Our 1.41 kg foam plane has no wheels and slides to a stop on grass. Two wear pieces under its keel, one near the middle and one near the tail, must keep the grass and grit off the foam. Both places take the same piece, so we need 10,000 a year.

Each is glued into a shallow oval recess, 38.4 × 24.4 mm, in the belly. Take the centre of the recess floor as datum: two blind holes, 3 mm wide and 5.5 mm deep, lie on the long axis at ±10 mm. The long axis points in the direction of travel. The piece has to stand proud of the curved belly, which lies up to about 2 mm beyond the recess floor. At the tail the belly curves up: there it lies only 0.8 mm beyond the floor at the front end of the recess, and 1.7 mm short of it at the rear end. Static load is 14 N at most; landings add knocks from any side.

Sliding on grit calls for a tough, slippery plastic, and 10,000 a year pays for a mould. I choose nylon, PA6, injection-moulded.

The oval is 38 × 24 mm, which leaves 0.2 mm all round in the recess. It is 2.7 mm thick, so it stands proud even where the recess is deepest. The first 1.5 mm is a nearly upright rim. From there the underside slopes in at about 18° to a smaller flat, so that grass and small stones slide under it instead of catching an edge. Where the tail recess lies now, 0.7 mm of the upright rim would face the grass in front, and the last 6.6 mm of the piece would hang up to 1.7 mm clear of the foam. So I ask the body's designer to move the tail recess and its holes 8 mm forward, at the same height and lean, before the body is moulded. The belly then lies about 1.5 mm beyond the floor in front, at most 2.0 mm just behind the middle and 1.1 mm at the rear. That covers the 1.5 mm rim in front, puts foam behind the whole piece and leaves it at least 2.7 − 2.0 = 0.7 mm proud. The same piece then suits both places.

Two pegs, 5 mm long and tapering from 2 to 1.4 mm, enter the holes with room for glue around them. They take sideways knocks that would otherwise peel the flat joint.

The mould parts at the flat back. The pegs taper one way and the oval the other, so no slide is needed.

CAD program (CadQuery, mm):

```python
"""Keel skid."""

import cadquery as cq

SKID_L, SKID_W, SKID_WALL, SKID_RISE, SKID_PEG, SKID_PEG_L = 38, 24, 1.5, 1.2, 2, 5
SKID_PEGS = [(-10, 0), (10, 0)]

skid = (
    cq.Workplane("XY")
    .ellipse(SKID_L / 2, SKID_W / 2)
    .workplane(offset=-SKID_WALL)
    .ellipse(SKID_L / 2 - 0.3, SKID_W / 2 - 0.3)
    .workplane(offset=-SKID_RISE)
    .ellipse(SKID_L / 2 - 4, SKID_W / 2 - 4)
    .loft(ruled=True)
)

peg = cq.Solid.makeCone(SKID_PEG / 2, SKID_PEG / 2 - 0.3, SKID_PEG_L)
pegs = cq.Workplane("XY").pushPoints(SKID_PEGS).eachpoint(lambda loc: peg.moved(loc))

result = skid.union(pegs)
```
